Underside of the right wing of a survey drone, from root to tip joint. Measure x outboard from the aircraft's centre plane and y aft, in mm.

The section is 12% thick with 2.2% camber throughout. It runs from y 577 to 925 at x 140, and from y 752 to 925 at x 1,440, with straight lines between. At the leading edge it meets the upper skin on the chord plane. A rigid foam core, poured later, will fill the wing and bond to it.

Keep clear:
- the aileron, outboard of x 880 and aft of y 879
- a servo frame opening 57 × 51, centred near (882, 821)
- two bushes 16 across at (500, 677) and (500, 850)
- a connector 14 × 38 at (492, 800), long side fore and aft.

In a 3 g gust the wing bends with 70 N m at x 720, where its inner spar ends. The aircraft is already heavy, so grams count. Annual need: 150.

Beyond the spar's end the skins carry the bending alone, so stiffness per gram decides. I take 5052 aluminium 0.3 mm thick, 0.8 kg/m². A plastic skin of equal stiffness would be about thirty times as thick.

Where bending still counts, the servo's opening leaves the least skin, about 150 mm, at an effective height of 23 mm. At the tip joint the skin narrows to 127 mm, but hardly any load is left there. At the servo's opening even the full 70 N m would put only 3 kN into the skin, or 3,000 / (150 × 0.3) = 67 MPa. The metal bears more than twice that. So thin a sheet would buckle when loads reverse, but the bonded foam holds it.

Root and tip have the same section at different scale, joined by straight lines, so the surface is nearly a cone. Pressing then mostly bends the sheet and hardly stretches it. The blank is laser-cut, pressed and routed to outline.

The bush holes are 16.4 mm and the connector's window 16 × 40 mm. The aileron step has a 1.4 mm inner radius.

The part in FreeCAD (millimetres):

```python
"""Right lower wing skin. Outboard is -x here, since the left skin is drawn first and mirrored; y runs aft, and z up from the chord plane."""

import math

import FreeCAD as App
import Part
from FreeCAD import Vector

SKIN = 0.3
BOND = 0.15  # glue line
BUTT = BOND / 2  # a skin stops so far short of a butt joint


class WING:
    span = (140, 1440)
    lead = (577, 752)
    trail = (925, 925)
    thick = 0.12
    camber = 0.022
    flap = 880  # where the control surface starts
    link = 896  # its horn


EDGE = 0.8  # half the thickness of a trailing edge
BOOM_X = 500
STUD_Y = (677, 850)
BOOM_PLUG = (492, 800, -8)
HARDPOINT_FOOT = (16, 6)
FLAP_CHORD = 40
FLAP_NOSE = 5.4
COVER = ((-42, 14), (-89, -39), (-6, -5))
PLUG = (38, 14)


def around(middle, size):
    return middle - size / 2, middle + size / 2


def solve(rising, target, low, high):
    for _ in range(26):
        middle = (low + high) / 2
        low, high = (middle, high) if rising(middle) < target else (low, middle)
    return (low + high) / 2


def window(x, y, r):
    """A block with rounded corners between limits, tall enough to punch through a skin."""
    block = Part.makeBox(x[1] - x[0], y[1] - y[0], 100, Vector(x[0], y[0], -50))
    return block.makeFillet(r, [e for e in block.Edges if e.BoundBox.ZLength > 99])


def edges_at(panel, x):
    f = (x - panel.span[0]) / (panel.span[1] - panel.span[0])
    return [a + f * (b - a) for a, b in (panel.lead, panel.trail)]


def foil_point(lead, trail, thick, camber, v, inset=0):
    """(y, z) on a NACA four-figure section; v runs from -1 at the lower trailing edge, round the nose, to 1."""
    def plain(v):
        u, chord = v * v, trail - lead
        half = 5 * thick * chord * (0.2969 * abs(v) - 0.126 * u - 0.3516 * u ** 2 + 0.2843 * u ** 3 - 0.1036 * u ** 4) + EDGE * u
        return lead + chord * u, 4 * camber * chord * u * (1 - u) + math.copysign(half, v)
    (y, z), a, b = plain(v), plain(v - 1e-5), plain(v + 1e-5)
    step = math.dist(a, b)
    return y + inset * (b[1] - a[1]) / step, z - inset * (b[0] - a[0]) / step


def foil_edge(x, section, side, inset=0):
    """A cubic spline through 21 points of the section, with its slope set in size and direction at both ends."""
    def at(k):
        return Vector(x, *foil_point(*section, side * k / 20, inset))
    points = [Vector(x, at(0).y, 0)] + [at(k) for k in range(1, 21)]
    first = Vector(0, 0, side * (at(0.01) - at(0)).Length * 100)
    last = (at(20.01) - at(20)) * 100

    # slopes that keep the curvature continuous at every point
    slopes = [first] + [Vector(0, 0, 0)] * 19 + [last]
    for _ in range(30):
        for k in range(1, 20):
            slopes[k] = ((points[k + 1] - points[k - 1]) * 3 - slopes[k - 1] - slopes[k + 1]) * 0.25

    poles = [points[0], points[0] + first * (1 / 3)]
    poles += [points[k] * 2 - points[k + 1] + (slopes[k] * 2 + slopes[k + 1]) * (1 / 3) for k in range(1, 20)]
    poles += [points[20] - last * (1 / 3), points[20]]
    curve = Part.BSplineCurve()
    curve.buildFromPolesMultsKnots(poles, [4] + [1] * 19 + [4], [float(k) for k in range(21)], False, 3)
    return curve


def section_at(panel, x):
    return (*edges_at(panel, x), panel.thick, panel.camber)


def height(panel, x, y, side, inset=0):
    section = section_at(panel, x)
    return foil_point(*section, side * solve(lambda v: foil_point(*section, side * v, inset)[0], y, 0, 1), inset)[1]


def sweep_of(panel):
    return math.degrees(math.atan2(panel.trail[1] - panel.trail[0], panel.span[1] - panel.span[0]))


def hinge_y(panel, x, ahead=0):
    return edges_at(panel, x)[1] - (FLAP_CHORD + ahead) / math.cos(math.radians(sweep_of(panel)))


def hinge_at(panel, x):
    """On the hinge line at x: X along it, Y aft."""
    middle = (panel.flap + panel.span[1]) / 2
    z = sum(height(panel, middle, hinge_y(panel, middle), side) for side in (1, -1)) / 2
    return App.Placement(Vector(x, hinge_y(panel, x), z), App.Rotation(Vector(0, 0, 1), sweep_of(panel)))


def servo_at(panel):
    """As hinge_at, tipped so that the servo cover lies flush."""
    hinge = hinge_at(panel, panel.link)
    middle = hinge.multVec(Vector(sum(COVER[0]) / 2, sum(COVER[1]) / 2, 0))
    drop = middle.z - height(panel, middle.x, middle.y, -1) + COVER[2][0]
    tip = math.degrees(math.atan2(drop, -sum(COVER[1]) / 2))
    return hinge * App.Placement(Vector(0, 0, 0), App.Rotation(Vector(1, 0, 0), tip))


def plan_of(at, x, y, z, r):
    """A rounded rectangle of a tipped frame, at its height z, punched square to the panel."""
    middle = at.multVec(Vector(sum(x) / 2, sum(y) / 2, z))
    along = at.Rotation.multVec(Vector(1, 0, 0))
    block = window(around(0, x[1] - x[0]), around(0, y[1] - y[0]), r)
    block = block.rotated(Vector(0, 0, 0), Vector(0, 0, 1), math.degrees(math.atan2(along.y, along.x)))
    return block.translated(Vector(middle.x, middle.y, 0))


def skin_openings(panel):
    """What is trimmed and punched out of a panel's lower skin."""
    x0, x1, ahead = panel.flap, panel.span[1] + 20, FLAP_NOSE + 1
    y0, y1, aft = hinge_y(panel, x0, ahead), hinge_y(panel, x1, ahead), panel.trail[1] + 40
    outline = Part.makePolygon([Vector(x, y, -50) for x, y in ((x0, y0), (x1, y1), (x1, aft), (x0, aft), (x0, y0))])
    flap = Part.Face(outline).extrude(Vector(0, 0, 100))
    corner = Vector(x0, y0, 0)
    flap = flap.makeFillet(1.4, [e for e in flap.Edges if e.CenterOfMass.distanceToPoint(corner) < 0.1])

    servo = plan_of(servo_at(panel), around(sum(COVER[0]) / 2, 57), around(sum(COVER[1]) / 2, 51), COVER[2][0], 3.5)
    studs = [Part.makeCylinder(HARDPOINT_FOOT[0] / 2 + 0.2, 100, Vector(BOOM_X, y, -50)) for y in STUD_Y]
    plug = window(around(BOOM_PLUG[0], PLUG[1] + 2), around(BOOM_PLUG[1], PLUG[0] + 2), 1.6)
    return [flap, servo, *studs, plug]


def panel_skin(panel):
    wires = []
    for x in (panel.span[0], panel.span[1] - BUTT):
        outer, inner = (foil_edge(x, section_at(panel, x), -1, inset) for inset in (0, SKIN))
        wires.append(Part.Wire([
            outer.toShape(),
            Part.LineSegment(outer.EndPoint, inner.EndPoint).toShape(),
            inner.toShape(),
            Part.LineSegment(inner.StartPoint, outer.StartPoint).toShape(),
        ]))
    skin = Part.makeLoft(wires, True, True)
    below = Part.makeBox(1500, 600, 100, Vector(50, 450, -100 - BUTT))
    return skin.common(below).cut(skin_openings(panel)).removeSplitter()


left = panel_skin(WING)

result = left.mirror(Vector(0, 0, 0), Vector(1, 0, 0))
Part.show(result)
```
